- Steadies the free end of a lifting screw inside a hollow rod, so that the screw does not whip.
- Screw end: a 10 mm journal, 8 mm long between a 16 mm shoulder and a circlip, which is 1 mm thick in a 1.1 mm groove.
- Rod: 30 mm bore, steel, greased, sliding past at up to 500 mm/s over 158 mm.
- The screw turns at up to 3,000 rpm; the rod does not turn.
- The space beyond the guide is closed, and its air must pass the guide in both directions.
- No load except the screw's own sway.
- 1,200 a year, fitted before the rod is slid over.

Both rubbing partners are steel, so the disc is acetal, which runs on either with little grease and cannot score the bore. It is turned from rod.

The outside is 29.6 mm. That leaves 0.2 mm all round: free to slide, yet close enough to catch the screw early. The 10.1 mm bore lets the disc turn on the journal, so it need not spin in the rod at full speed. It fills the 8 mm between shoulder and circlip, and only the circlip's 0.1 mm of play in its groove keeps it from being pinched; so its thickness is held to 8 mm +0/−0.1.

Without air holes only the 0.2 mm gap would pass air, and grease can block it. Three 4 mm holes on a 21 mm circle give 38 mm²; at 500 mm/s the 707 mm² bore drives air through them at less than 10 m/s. Both outer edges have 1 mm chamfers, so the rod slides on without catching.

CAD program (build123d, mm):

```python
"""Tip guide."""

import math
from build123d import *

EDGE = 0.5  # lead-in of seats and broken edges
LEAD_IN = 1
GUIDE_D, GUIDE_BORE, GUIDE_T, GUIDE_HOLE, GUIDE_PCD = 29.6, 10.1, 8, 4, 21
LOW = (Align.CENTER, Align.CENTER, Align.MIN)


def barrel(d, z0, z1, mode=Mode.ADD):
    """A round step between two heights."""
    with Locations((0, 0, min(z0, z1))):
        Cylinder(d / 2, abs(z1 - z0), align=LOW, mode=mode)


def bore(d, z0, z1):
    barrel(d, z0, z1, Mode.SUBTRACT)


def rims(builder, *places):
    """The circular edges at each (diameter, height)."""
    return [e for e in builder.edges().filter_by(GeomType.CIRCLE) if any(abs(2 * e.radius - d) < 0.005 and (e.arc_center - Vector(0, 0, z)).length < 0.005 for d, z in places)]


def polar(d, angles):
    return [(d / 2 * math.cos(math.radians(a)), d / 2 * math.sin(math.radians(a))) for a in angles]


GUIDE_HOLES = polar(GUIDE_PCD, (0, 120, 240))

with BuildPart() as guide:
    barrel(GUIDE_D, 0, GUIDE_T)
    chamfer(rims(guide, (GUIDE_D, 0), (GUIDE_D, GUIDE_T)), LEAD_IN)
    bore(GUIDE_BORE, 0, GUIDE_T)
    chamfer(rims(guide, (GUIDE_BORE, 0)), EDGE)
    with Locations(*GUIDE_HOLES):  # for air
        bore(GUIDE_HOLE, 0, GUIDE_T)

result = guide.part
```
